- One person carries a 14.7 kg robotic mower by this grip under its tail; allow twice the weight, 288 N, for a jerk.
- Datum: ground under the rear axle; x forward, y left, z up, mm.
- The tub offers four bosses facing down at z 172: (-84, ±73) and (-102, ±73), for 3.9 thread-forming screws 13 long. Its rear wall stands at x -70.
- When the mower backs into something, two ribs of its shell, at y ±60 and z 149 to 171, must land on this part at x -144.
- Grass, mud and hose water, 0 to 50 °C.
- Yearly need: 6,000.

The hand pulls up behind the screws, so the grip presses on the rear bosses and pulls on the front screws. With the bar at x -130, the lever is 28 mm against the 18 mm between the screws: 288 × 28 / 18 = 448 N, or 224 N for each front screw, which has 10 mm in its boss.

I mould it in PP-GF30, which is stiff and takes up hardly any water. It is a U in plan, of channel section open below, with 3 mm walls, so the core draws straight out. The bar is about 28 mm wide and deep. Seven ribs inside keep its walls apart under the hand and the shell's knocks. Taken as a simple beam between the arms it sees about 10 MPa.

The arms deepen toward the tub to 86 mm. Between bar and tub the hand has about 45 mm. The bar's rear face lies at x -144, where the shell's ribs land.

CAD program (FreeCAD, mm):

```python
"""Handle. A grip on two deep arms, all of channel section; z = 0 is its top."""

import math
import FreeCAD as App
import Part
from FreeCAD import Vector

WALL = 3
DRAFT = 1
LEAST_DRAFT = 0.6
SHUT_OFF = 3  # where the halves of a mould close on each other
CLEAR_D = 4.5
HANDLE_Y = 73
HANDLE_SCREW_XS = (-84, -102)
HANDLE_BAR_X = -130


def tan(degrees):
    return math.tan(math.radians(degrees))


def both(points):
    """Places on the right side, followed by the same on the left."""
    return [*points, *((p[0], -p[1], *p[2:]) for p in reversed(points))]


def hand(corners):
    """1 if the corners run counterclockwise, else -1."""
    return 1 if sum(a[0] * b[1] - a[1] * b[0] for a, b in zip(corners, [*corners[1:], corners[0]])) > 0 else -1


def outline(corners, z=0):
    """A wire at height z through the corners (x, y) or (x, y, radius)."""
    spots, runs = [Vector(c[0], c[1], z) for c in corners], []
    for k, corner in enumerate(corners):
        here, radius = spots[k], corner[2] if len(corner) > 2 else 0
        if not radius:
            runs.append([here])
            continue
        back = (spots[k - 1] - here).normalize()
        on = (spots[(k + 1) % len(spots)] - here).normalize()
        half = back.getAngle(on) / 2
        middle = (back + on).normalize()
        runs.append([here + back * (radius / math.tan(half)),
                     here + middle * (radius / math.sin(half) - radius),
                     here + on * (radius / math.tan(half))])
    edges = []
    for run, following in zip(runs, runs[1:] + runs[:1]):
        if len(run) == 3:
            edges.append(Part.Arc(*run).toShape())
        edges.append(Part.makeLine(run[-1], following[0]))
    return Part.Wire(edges)


def inset(corners, by):
    """The same outline, moved inward."""
    spots = [Vector(c[0], c[1], 0) for c in corners]
    way, moved = hand(corners), []
    for k, corner in enumerate(corners):
        a = (spots[k] - spots[k - 1]).normalize()
        b = (spots[(k + 1) % len(spots)] - spots[k]).normalize()
        spot = spots[k] + Vector(0, 0, way).cross(a + b) * (by / (1 + a.dot(b)))
        radius = corner[2] if len(corner) > 2 else 0
        moved.append((spot.x, spot.y, radius and radius - by * math.copysign(1, way * a.cross(b).z)))
    return moved


def tapered(corners, z0, z1, draft=DRAFT):
    """A drafted prism that has this outline at z0 and narrows toward z1."""
    narrow = inset(corners, abs(z1 - z0) * tan(draft))
    return Part.makeLoft([outline(corners, z0), outline(narrow, z1)], True, True)


def pin(x, y, d, z0, z1):
    return Part.makeCylinder(d / 2, abs(z1 - z0), Vector(x, y, min(z0, z1)))


def rib(a, b, thickness, z0, z1, draft=LEAST_DRAFT):
    """A drafted rib from a to b with its root at z0."""
    side = Vector(a[1] - b[1], b[0] - a[0], 0).normalize() * (thickness / 2)
    return tapered([(a[0] - side.x, a[1] - side.y), (b[0] - side.x, b[1] - side.y),
                    (b[0] + side.x, b[1] + side.y), (a[0] + side.x, a[1] + side.y)], z0, z1, draft)


HANDLE_SCREWS = both([(x, -HANDLE_Y) for x in HANDLE_SCREW_XS])

back, front = HANDLE_BAR_X - 14, -74
plan = [(front, -HANDLE_Y - 11), (back, -HANDLE_Y - 11, 14), (back, HANDLE_Y + 11, 14), (front, HANDLE_Y + 11),
        (front, HANDLE_Y - 11), (back + 28, HANDLE_Y - 11, 8), (back + 28, 11 - HANDLE_Y, 8), (front, 11 - HANDLE_Y)]

handle = tapered([(x + 2 * (x > -80), y, r) for x, y, r in inset(plan, -1)], -90, 0)
handle = handle.cut(tapered([(x + 9 * (x > -80), y, r) for x, y, r in inset(plan, WALL - 1)], -90, -WALL))

side_view = Part.Face(outline([(back - 5, -95), (back - 5, -28), (back + 32, -28, 20), (front - 6, -86), (front + 1, -86),
                               (front + 1 - 87 * tan(SHUT_OFF), 1), (front + 9, 1), (front + 9, -95)]))
side_view.rotate(Vector(0, 0, 0), Vector(1, 0, 0), 90)
side_view.translate(Vector(0, -100, 0))
handle = handle.cut(side_view.extrude(Vector(0, 200, 0)))

handle = handle.fuse([rib((back + 2.5, y), (back + 25.5, y), 2, -WALL, -26) for y in range(-48, 49, 16)]).removeSplitter()
handle = handle.cut([pin(x, y, CLEAR_D, -WALL, 0) for x, y in HANDLE_SCREWS])

result = handle
Part.show(result)
```
